A drone's lift-off dome has to keep rain off the batteries and electronics. Please design the seal under its rim. Datum: the flat ledge round the hatch.

The opening is egg-shaped, 306 mm wide and 474 mm long, and widest 279 mm from its nose end and 195 mm from its tail end. A wall 10 mm high stands round it, with its foot 1.9 mm outside the opening. From there the ledge runs at least 12 mm outward. When the dome is shut, its flat flange stops 4 mm above the ledge and covers the band from 2.5 to 10.2 mm outside the opening. Between latches the flange may lift by another 1 mm.

The four latches together pull only 56 N, and they are turned by hand. The dome comes off at every battery change. 150 a year.

With 56 N for the whole rim, the seal has to be very soft. I use closed-cell foam, 6 mm thick. Shut to 4 mm, it is squeezed by 2 mm, and where the flange lifts by 1 mm it still has 1 mm of squeeze.

The ring is 7 mm wide and starts 3 mm outside the opening, so it clears the foot of the wall by about 1 mm and lies wholly under the flange. Its middle line is about 1,280 mm long. That makes 9,000 mm² of foam, and 56 N spread over it is about 6 kPa, which only the softest closed-cell foams give when squeezed by a third. Order one that takes at most 5 kPa at a quarter's squeeze: with the flange up to 1 mm higher between latches, the mean squeeze is about 1.5 mm, a quarter, and that needs 45 N. Ordinary soft sponge rubber takes 15 to 35 kPa there, or 135 to 315 N, and would hold the dome open, as solid rubber would.

It is laser cut in one piece from self-adhesive sheet, so there is no joint to leak, and 150 a year don't call for a die.

The part in build123d (millimetres):

```python
"""Hatch gasket."""

import math
from build123d import *

WIDEST_Y = 30
HATCH_OPENING = (153, 279, 195)
GASKET_T = 6
GASKET_FROM = 3
GASKET_W = 7


def egg(z, half, front, rear):
    turns = [math.radians(15 * k) for k in range(24)]
    points = [Vector(half * math.sin(t), WIDEST_Y + (rear if math.cos(t) > 0 else front) * math.cos(t), z) for t in turns]
    return Face(Wire([Edge.make_spline(points, periodic=True, parameters=list(range(25)))]))


def hatch_outline(margin=0):
    """The outline that lies so far outside the hatch opening."""
    return egg(0, *[size + margin for size in HATCH_OPENING])


with BuildPart() as gasket:
    with BuildSketch():
        add(hatch_outline(GASKET_FROM + GASKET_W))
        add(hatch_outline(GASKET_FROM), mode=Mode.SUBTRACT)
    extrude(amount=GASKET_T, dir=(0, 0, 1))

result = gasket.part
```
